Give the front of a welding robot's lower arm a bumper. People swing workpieces past it, and a knock should meet something softer than painted iron.

The arm offers a milled pad, 52 mm square, with one M6 thread in its middle. From stock, use a steel sleeve 10 mm outside and 5 mm long, a washer 18 mm across and 1.6 mm thick, and an M6 button-head screw, whose head is 3.3 mm high. No metal may be the first thing that a workpiece touches. The bumper doesn't limit the arm's travel; other stops do that. Oil and spatter reach it. One per robot, 600 a year.

A bumper for knocks needs depth of rubber and a buried screw. This one is a 58 mm square block of NBR, 14 mm high, pressed in a two-part mould. It overhangs the pad by 3 mm a side and so covers the pad's edges.

The sleeve lets the screw be tightened on steel. The rubber under the washer is 5.8 mm thick for a 5 mm sleeve, so it is squeezed by 0.8 mm and can't rattle. The hole is 9.6 mm and grips the sleeve during fitting.

Washer and head end 5 + 1.6 + 3.3 = 9.9 mm above the pad, about 4 mm below the rubber's top. The pocket round them is 21 mm wide at its mouth and clears the washer at its floor. Sides lean by 6° and the outer edge has a 3 mm radius, so things glide off and the block leaves its mould.

An open pocket would guard the screw from flat faces only. A workpiece's square corner could dip 21 / 2 = 10.5 mm into it, and so strike the head, 4.1 mm down, before any rubber; a thin rod would do the same. So an NBR plug, 4 mm thick and 21 mm across its top, with sides that lean by 5° like the pocket's, is glued in over the tightened screw. It lies flush with the block and ends 4.1 - 4 = 0.1 mm above the head, which backs it when it is struck. The plug is a piece of its own, one per robot, and needs its own drawing and a line in the parts list; the program builds the block, whose pocket takes it. The glue is cyanoacrylate, which holds NBR and stands oil. To take the bumper off, one cuts the plug out, and glues in a new one afterwards.

CAD program (CadQuery, mm):

```python
"""Damper."""

import cadquery as cq

DAMPER = 58
DAMPER_HEIGHT = 14
DAMPER_SLEEVE = (6.4, 10, 5)
DAMPER_FLOOR = 5.8

damper = (
    cq.Workplane("XY")
    .placeSketch(cq.Sketch().rect(DAMPER, DAMPER).vertices().fillet(8))
    .extrude(DAMPER_HEIGHT, taper=6)
    .faces(">Z")
    .edges()
    .fillet(3)
    .faces(">Z")
    .workplane(origin=(0, 0, DAMPER_HEIGHT))
    .hole(DAMPER_SLEEVE[1] - 0.4)  # grips the sleeve
    .faces(">Z")
    .workplane(origin=(0, 0, DAMPER_HEIGHT))
    .circle(21 / 2)
    .cutBlind(DAMPER_FLOOR - DAMPER_HEIGHT, taper=5)  # a rubber plug, a piece of its own, is glued into its mouth over the screw
)

result = damper
```
